The hood is the visible top of a pool robot and covers its inner body. It lives in sun and chlorinated water and bumps into walls at 0.3 m/s, but carries no lifting load. Coordinates in mm: robot centre, floor at z = 0, y to the rear.

The inner body's roof is 216 × 180 at z = 188, with four screw points at (±32, ±75, 205), reached from below. A grille of 121 × 105 drops into the top, with screw ears at (0, ±56); the inner body's outlet duct ends under it, at z = 236. White side shells close both ends from about x = ±116 outward and need a 0.6 gap.

Foam rollers of 76 diameter turn at y ±142, z 38. They must touch a wall before the hood does. A cable guard, 26 long, snaps into a 24 hole in a 2.6 wall at x 56, z 198; the cable must be free to bend when the rear roller meets a wall. Quantity: 20,000 a year.

Sun decides the material: ASA, injection moulded with a 2.6 mm wall. The hood reaches y = 174 at its lower ledge, so the rollers, at 180, still lead by 6 mm.

Four bosses inside take screws from below, which leaves no heads in the outer face. The top opening follows the grille's outline and its two screw ears. The ends are cut back along the side shells with an even 0.6 mm gap.

The cable hole sits at y = 122, in a scoop set back into the rear face. The 26 mm guard then ends at 148, 32 mm short of the rear roller's outermost line, and the cable can turn aside instead of being crushed. Only this hole needs a slide; the rest draws straight up. Inside corners at the ledges have a 1.3 mm radius. Four horns rise beside the crown to z = 253.5.

The part in build123d (millimetres):

```python
"""Hood."""

import functools
import math
from build123d import *

WALL = 2.6
DRAFT, FINE_DRAFT, SHUT_DRAFT = 1, 0.6, 4  # the last where a mould's halves shut on each other
CORNER_R, ROOT_R = 1.3, 0.7  # inside corners between walls, and at the roots of bosses
SEAM = 0.6  # gap between the outer mouldings
PILOT = {2.9: 2.3, 3.5: 2.8, 4.2: 3.3}  # cored holes for thread-forming screws
WELL_D = 7.6  # counterbore for the head of a 3.5 screw
HOOD_RIM, RIM_SAG, LEDGE_Z, LEDGE_RISE, LEDGE, LEDGE_X = 82, 5, 84, 8, 3, 125  # rim and ledge dip toward the middle
DOME = [(171, 75), (170, 104), (165, 132), (156, 159), (145, 182), (133, 199), (116, 213), (92, 225), (62, 232)]  # y, z at x = 0
DOME_TOP, DOME_TAPER, DOME_SPAN = 238, 0.025, 131  # at x = DOME_SPAN the dome is shorter by DOME_TAPER
FACET = [(74, 160, 134, 37), (100, 166, 117, 35), (126, 163, 104, 30), (152, 156, 90, 24), (178, 144, 77, 19), (204, 125, 63, 13), (230, 100, 52, 8), (250, 78, 46, 5)]  # z, x, y, angle in plan
CREASE_R = 12  # between dome and facets
CROWN_TOP, CROWN_R, CROWN_X, CROWN_Y = 243, 480, 115, 60
HORN_X = 84.5
HORN = [(196, 123, 36, 15), (210, 114, 39, 15), (224, 103, 42, 14.5), (236, 93, 46, 13.5), (245, 84, 51, 11.5), (251, 76, 57, 8), (253.5, 69, 63, 2.5)]  # z, toe, heel, half width
HATCH_X = 61
HATCH_Y = 53
HATCH_R = 8
HATCH_SCREW_Y = 56
HOOD_SCREWS, HOOD_BOSS_Z = [(x, y) for x in (-32, 32) for y in (-75, 75)], 205
SNOUT_X = 56
SNOUT_Y = 122
SNOUT_Z = 198
SNOUT_R = 17
GUARD_HOLE = 24
SCOOP_R = 16  # the entry is set back in a scoop, so that the lead has room to bend when the rear roller meets a wall
SIDE = [(8, 140, 201, 193), (34, 140, 201, 193), (60, 138, 201, 193.5), (82, 128, 201, 193), (103, 113, 200.5, 190), (125, 99, 195, 184), (148, 86, 184.5, 177), (171, 75, 173, 168), (194, 66, 163.5, 160.5), (217, 57, 156, 154.5), (240, 49, 150, 149)]  # z, half length, x in the middle, x at the ends
BAND_DRAFT = 2
POD_X = 199
BROW_IN = 145
BROW = [(165, 61), (159, 71.5), (149, 79.5), (136, 83.5), (123, 82), (112, 73)]  # y, z of the brow over each wheel
BLEND = [(142, 81.5), (128.5, 87.5), (114.5, 100)]  # y, z of the hollow in which a brow flows into the band
KNEE_Z = 122
X, Y, Z = Vector(1, 0, 0), Vector(0, 1, 0), Vector(0, 0, 1)


def tan(degrees):
    return math.tan(math.radians(degrees))


def polar(r, degrees):
    return r * math.cos(math.radians(degrees)), r * math.sin(math.radians(degrees))


def slopes(rows, column):
    """How much a wall of unit thickness measures level, at each row."""
    near = [(rows[max(k - 1, 0)], rows[min(k + 1, len(rows) - 1)]) for k in range(len(rows))]
    return [math.hypot(1, (b[column] - a[column]) / (b[0] - a[0])) for a, b in near]


def at_height(rows, column, z):
    a, b = next(((a, b) for a, b in zip(rows, rows[1:]) if z <= b[0]), rows[-2:])
    return a[column] + (b[column] - a[column]) * (z - a[0]) / (b[0] - a[0])


def inward(points, t):
    """An outline that runs anticlockwise, moved in by t."""
    near = [(points[max(k - 1, 0)], points[min(k + 1, len(points) - 1)]) for k in range(len(points))]
    return [(p[0] - t * (b[1] - a[1]) / math.dist(a, b), p[1] + t * (b[0] - a[0]) / math.dist(a, b)) for p, (a, b) in zip(points, near)]


def pin(at, way, d, length, draft=0):
    """A round boss or core of diameter d at its root, that narrows by its draft."""
    plane = Plane(at, z_dir=way)
    return Solid.make_cone(d / 2, d / 2 - length * tan(draft), length, plane) if draft else Solid.make_cylinder(d / 2, length, plane)


def pilot(at, way, screw, depth):
    """A drafted hole for a thread-forming screw, to size where the screw grips."""
    return pin(at, way, PILOT[screw] + min(depth, 14) * tan(FINE_DRAFT), depth, FINE_DRAFT)


def rounded(x, y, r, z, at=(0, 0), on=Plane.XY):
    """A rounded rectangle of half sizes x and y."""
    with BuildSketch(on.offset(z)) as outline:
        with Locations(at):
            RectangleRounded(2 * x, 2 * y, r) if r else Rectangle(2 * x, 2 * y)
    return outline.sketch


def block(x, y, r, z0, z1, draft=DRAFT, at=(0, 0), on=Plane.XY):
    """A block or rib of half sizes x and y at z0, that narrows toward z1 by its draft."""
    less = abs(z1 - z0) * tan(draft)
    with BuildPart() as part:
        if draft:
            loft([rounded(x, y, r, z0, at, on), rounded(x - less, y - less, r and max(r - less, 0.2), z1, at, on)], ruled=True)
        else:
            extrude(rounded(x, y, r, z0, at, on), amount=z1 - z0, dir=on.z_dir)
    return part.part


def inside_corners(part, least=30):
    """The edges at which two faces meet in a hollow, turning by more than that angle."""
    seen, found = {}, ShapeList()
    for face in part.faces():
        for edge in face.edges():
            normal = face.normal_at(edge @ 0.5)
            if edge in seen and normal.get_angle(seen[edge]) > least and normal.cross(seen[edge]).dot(edge % 0.5) < 0:
                found.append(edge)
            seen[edge] = normal
    return found


def ball(t):
    """The sphere of the crown, t under its face."""
    return Solid.make_sphere(CROWN_R - t, Plane((0, 0, CROWN_TOP - CROWN_R), x_dir=(0, 0, -1), z_dir=(0, 1, 0)))


def horn(t):
    with BuildPart() as part:
        for k, (z, toe, heel, half) in enumerate(HORN):
            up = k / (len(HORN) - 1)
            less = t * (1 - 0.8 * up ** 6)
            toe, heel, half = toe - 1.5 * less, heel + less, half - less
            wide, waist = heel + 0.38 * (toe - heel), toe - 0.2 * (toe - heel)
            with BuildSketch(Plane.XY.offset(z - t * up ** 3)):
                with BuildLine():
                    Spline((0, heel), (half, wide), (0.55 * half, waist), (0, toe), (-0.55 * half, waist), (-half, wide), periodic=True)
                make_face()
        loft()
    return part.part


@functools.cache
def hood_form(t):
    """The hood as a solid, t under its outer face."""
    with BuildPart() as dome:
        for x in (-180, -90, 0, 90, 180):
            k, drop = 1 - DOME_TAPER * (x / DOME_SPAN) ** 2, x * x / (2 * CROWN_R)
            half = [(y * k, z - drop * (z - DOME[0][1]) / (DOME_TOP - DOME[0][1])) for y, z in DOME]
            arch = inward([*half, (0, DOME_TOP - drop), *[(-y, z) for y, z in half[::-1]]], t)
            with BuildSketch(Plane.YZ.offset(x)):
                with BuildLine():
                    add(Edge.make_spline([Vector(p) for p in arch], parameters=[*range(9), 10, *range(12, 21)]))
                    Line(arch[-1], arch[0])
                make_face()
        loft()
    with BuildPart() as facets:
        for (z, x, y, angle), steep in zip(FACET, slopes(FACET, 1)):
            x -= t * steep / math.cos(math.radians(angle))
            nose, waist = x - (195 - y) * tan(angle), x + (y - 20) * tan(angle)
            with BuildSketch(Plane.XY.offset(z)):
                Polygon((nose, -195), (waist, -20), (waist, 20), (nose, 195), (-nose, 195), (-waist, 20), (-waist, -20), (-nose, -195), align=None)
        loft()
    with BuildPart() as lip:  # the ledge along the lower edge
        for x in (-180, -90, 0, 90, 180):
            out = (x / DOME_SPAN) ** 2
            y, z = DOME[0][0] * (1 - DOME_TAPER * out) + LEDGE - t, LEDGE_Z + LEDGE_RISE * out - 0.4 * t
            half = [(y + 0.3, DOME[0][1] + 1), (y, z), (y - 7, z + 8)]
            with BuildSketch(Plane.YZ.offset(x)):
                Polygon(*half, *[(-y, z) for y, z in half[::-1]], align=None)
        loft()
        add(block(LEDGE_X - t, 200, 0, 70, 120, 3), mode=Mode.INTERSECT, clean=False)
    with BuildPart() as crown:
        with BuildSketch(Plane.YZ):
            Polygon((t - CROWN_Y - 5, 200), (CROWN_Y + 5 - t, 200), (CROWN_Y - 1 - t, 250), (t + 1 - CROWN_Y, 250), align=None)
        extrude(amount=2 * CROWN_X, both=True)
        add(block(CROWN_X + 5.5, 2 * CROWN_Y, 0, 195, 255, SHUT_DRAFT), mode=Mode.INTERSECT)  # its ends lean, where the mould's halves shut
        add(ball(t), mode=Mode.INTERSECT)
        if t:
            fillet(crown.edges().filter_by(lambda edge: edge.length > CROWN_X * 2 and edge.center().Z > 220), CORNER_R)
    with BuildPart() as snout:  # takes the bend guard
        r = SNOUT_R - t
        with BuildSketch(Plane.XZ.offset(t - SNOUT_Y)):
            with BuildLine():
                ThreePointArc((SNOUT_X + r, SNOUT_Z), (SNOUT_X, SNOUT_Z + r - 0.5), (SNOUT_X - r, SNOUT_Z))
                Polyline((SNOUT_X - r, SNOUT_Z), (SNOUT_X - r - 2, 165), (SNOUT_X + r + 2, 165), (SNOUT_X + r, SNOUT_Z))
            make_face()
        extrude(amount=50)
    with BuildPart() as scoop:
        r, rise = SCOOP_R + t, 2 * SNOUT_R
        with BuildSketch(Plane.XZ.offset(t - SNOUT_Y)):
            with BuildLine():
                x, z = polar(r, -DRAFT)
                wide = x + rise * tan(DRAFT)
                ThreePointArc((SNOUT_X + x, SNOUT_Z + z), (SNOUT_X, SNOUT_Z - r), (SNOUT_X - x, SNOUT_Z + z))
                Polyline((SNOUT_X - x, SNOUT_Z + z), (SNOUT_X - wide, SNOUT_Z + z + rise), (SNOUT_X + wide, SNOUT_Z + z + rise), (SNOUT_X + x, SNOUT_Z + z))
            make_face()
        extrude(amount=50, dir=Y)
        fillet(scoop.edges().group_by(Axis.Y)[0].sort_by(Axis.Z)[:-1], CORNER_R + t)
    with BuildPart() as form:
        add(dome.part, clean=False)
        add(facets.part, mode=Mode.INTERSECT, clean=False)
        fillet([edge for edge in form.edges() if edge.length > 150 and 100 < abs(edge.center().X) < 150 and edge.center().Z > 150], CREASE_R - t)
        horns = [Pos(x, 0, 0) * Rot(0, 0, a) * horn(t) for x in (HORN_X, -HORN_X) for a in (0, 180)]
        add(scoop.part, mode=Mode.SUBTRACT, clean=False)
        add([lip.part, crown.part, snout.part, *horns], clean=False)
    return form.part


def under_hood():
    """All below the hood's rim."""
    with BuildPart() as room:
        with BuildSketch(Plane.XZ):
            with BuildLine():
                ThreePointArc((-DOME_SPAN, HOOD_RIM), (0, HOOD_RIM - RIM_SAG), (DOME_SPAN, HOOD_RIM))
                Polyline((DOME_SPAN, HOOD_RIM), (250, HOOD_RIM), (250, 0), (-250, 0), (-250, HOOD_RIM), (-DOME_SPAN, HOOD_RIM))
            make_face()
        extrude(amount=250, both=True)
    return room.part


def band_edge(z):
    """Where the band of a side shell ends under the hood."""
    return max(at_height(FACET, 1, z) - 5, CROWN_X + SEAM)


def brow_blend(t, side, sections):
    """The blend between brow and band, t under its face; each section is an x and how far it is sunk there."""
    with BuildPart() as blend:
        for x, sunk in sections:
            arc = [(side * y, z) for y, z in inward(BLEND, t + sunk)]
            with BuildSketch(Plane.YZ.offset(x)):
                with BuildLine():
                    ThreePointArc(*arc)
                    Polyline(arc[-1], (side * BROW[-1][0], BROW[-1][1] - 3), arc[0])
                make_face()
        loft(ruled=True)
    return blend.part


def side_notch(gap):
    """What a side shell takes out of the hood, with a gap round it."""
    edge = inward([(y + (end - band_edge(z)) * tan(BAND_DRAFT), z) for z, y, _, end in SIDE[2:]], -gap)
    brow = inward(BROW, -gap - (POD_X - BROW_IN) * tan(DRAFT))
    with BuildPart() as notch:
        with BuildSketch(Plane.YZ.offset(CROWN_X + SEAM - gap)):
            with BuildLine():
                Spline(*edge)
                Spline(*[(-y, z) for y, z in edge])
                for y, z in (edge[0], edge[-1]):
                    Line((y, z), (-y, z))
            make_face()
        extrude(amount=150, dir=X)
        for side in (1, -1):
            with BuildSketch(Plane.YZ.offset(BROW_IN - 8)):
                with BuildLine():
                    Spline(*[(side * y, z) for y, z in brow])
                    Line((side * brow[0][0], brow[0][1]), (side * brow[-1][0], brow[-1][1]))
                make_face()
            extrude(amount=100, dir=X)
            add(brow_blend(-gap, side, [(BROW_IN, -0.7), (POD_X, -0.6)]))
    return notch.part


def hatch(less, z0, z1, draft):
    """The outline of the grille with an ear for each screw."""
    with BuildPart() as part:
        add(block(HATCH_X - less, HATCH_Y - less, HATCH_R, z0, z1, draft))
        add([pin((0, y, z0), Z, WELL_D + 6 - 2 * less, z1 - z0, draft) for y in (-HATCH_SCREW_Y, HATCH_SCREW_Y)])
    return part.part


with BuildPart() as room:
    add(hood_form(WALL), clean=False)
    add([pin((x, y, HOOD_BOSS_Z), Z, 7.2, 30, -DRAFT) for x, y in HOOD_SCREWS], mode=Mode.SUBTRACT, clean=False)
with BuildPart() as hood:
    add(hood_form(0), clean=False)
    fillet(inside_corners(hood).filter_by(lambda edge: edge.center().Z > HORN[0][0] and abs(edge.center().X) < CROWN_X + 2 and abs(edge.center().X - SNOUT_X) > SNOUT_R), CORNER_R)  # at the feet of horns and crown
    add(room.part, mode=Mode.SUBTRACT, clean=False)
    fillet(inside_corners(hood).filter_by(lambda edge: edge.is_closed and edge.center().Z > HOOD_BOSS_Z), ROOT_R)
    openings = [under_hood(), side_notch(SEAM), Rot(0, 0, 180) * side_notch(SEAM), hatch(0, 222, 250, -DRAFT)]
    holes = [pin((SNOUT_X, SNOUT_Y + 1, SNOUT_Z), -Y, GUARD_HOLE, 5), *[pilot((x, y, HOOD_BOSS_Z), Z, 3.5, 20) for x, y in HOOD_SCREWS]]
    add(openings + holes, mode=Mode.SUBTRACT, clean=False)
    fillet(inside_corners(hood).filter_by(lambda edge: edge.center().Z < KNEE_Z), CORNER_R)  # along the ledges

result = hood.part
```
